Hedge shears need a soft stop at the end of each stroke. One part sits on each handle, and the two meet on the tool's middle plane: 100,000 a year.

Datum: the pivot centre and the lever's own centreline through it. The part slides from behind on to a flat steel shank, 18 × 4 mm, until it meets a step 60 mm behind the pivot. There the shank's axis lies 27.5 mm outward of the centreline, and it runs outward at 9.5 degrees. On the inner side the steel is wider at the step, about 14 mm from the axis, and narrows to 9 mm within 14 mm. A collar, 31.5 mm wide and 24 mm high, closes the space 25 mm behind the step.

Contact must come when each centreline is 0.35 degrees short of the middle plane. A forced stroke brings 65 Nm about the pivot. Rain, sun and sap are normal.

The stop has to give a little yet carry a real load. With contact about 64 mm behind the pivot, 65 Nm becomes 1.0 kN. I mould the part in TPU of 55 Shore D, which is resilient and stands up to weather.

A sleeve 25 mm long fills the space between step and collar. At the back it is 22.5 mm wide and 14 mm high, so the shank has over 2 mm of material at its edges and about 5 mm above and below. The slot fits the shank at the back and flares forward round the wider steel.

From the sleeve a post, 8 mm wide, reaches inward to the middle plane. Its end is cut at 0.35 degrees so that the two posts meet face to face. The contact is about 100 mm², or 10 MPa. A 14 mm radius blends the post into the sleeve behind. The outside has 1 degree of draft from its mid-plane, where the mould parts.

CAD program (CadQuery, mm):

```python
"""Bumper. The post's end lies on the tool's middle plane when the blades are shut.

The origin is not the pivot but the shank's axis at the step, 60 mm behind the pivot and 27.5 mm outward.
x runs forward along the shank, y inward, and z = 0 is the middle of the steel's thickness.
"""

from math import cos, radians, tan
import cadquery as cq

SHUT = 0.7
DRAFT = 1
BORE_DRAFT = 0.55
TANG_T = 4
SPLAY = 9.5
SHOULDER_X, SHANK_Y = -60, -27.5
SHANK_W = 18
NECK_L = 14
NECK_R = 1
SHANK = cq.Location((SHOULDER_X, SHANK_Y, 0), (0, 0, 1), SPLAY)
BUMPER_L, BUMPER_W, BUMPER_H, BUMPER_REACH, POST_W, POST_BLEND = 25, 22.5, 14, 41.5, 8, 14
BUMPER_CORNER, BUMPER_EDGE, BUMPER_RIM = 2.5, 2, 0.7
SLOT_MOUTH, SLOT_FLARE = 5, 6.5


def from_tool(x, y):
    """A place on the tool's plan, measured in the shank's frame."""
    return (SHANK.inverse * cq.Location((x, y, 0))).toTuple()[0][:2]


def bumper_slot():
    """It fits the shank at the back, and opens forward round the tang's neck."""
    sections = []
    for x, flare in ((-BUMPER_L, 0), (-NECK_L - NECK_R, 0), (SLOT_MOUTH, SLOT_FLARE)):
        gap = (BUMPER_L + x) * tan(radians(BORE_DRAFT))
        section = cq.Workplane("YZ", origin=(x, flare / 2, 0)).rect(
            SHANK_W + flare + 2 * gap, TANG_T + 2 * gap
        )
        sections.append(section.val())
    return cq.Workplane(obj=cq.Solid.makeLoft(sections, True))


half, slot = BUMPER_W / 2, bumper_slot()
post_end = [from_tool(x, -x * tan(radians(SHUT / 2))) for x in (SHOULDER_X, SHOULDER_X - POST_W)]
post_root = POST_W / cos(radians(SPLAY)) - half * tan(radians(SPLAY))
points = [
    *post_end,
    (-post_root, half),
    (-BUMPER_L, half),
    (-BUMPER_L, -half),
    from_tool(SHOULDER_X, -BUMPER_REACH),
]
shape = (
    cq.Sketch()
    .polygon([*points, points[0]])
    .vertices(">>X[1]")  # the post's root
    .fillet(POST_BLEND)
    .reset()
    .vertices("<Y")
    .fillet(BUMPER_CORNER)
    .reset()
)

part = cq.Workplane("XY").placeSketch(shape).extrude(BUMPER_H / 2, taper=DRAFT)
part = part.faces(">Z").edges("not(<X or >Y)").fillet(BUMPER_EDGE)
part = part.faces(">Z").edges("<X or >Y").fillet(BUMPER_RIM)

result = part.mirror("XY", union=True).cut(slot)
```
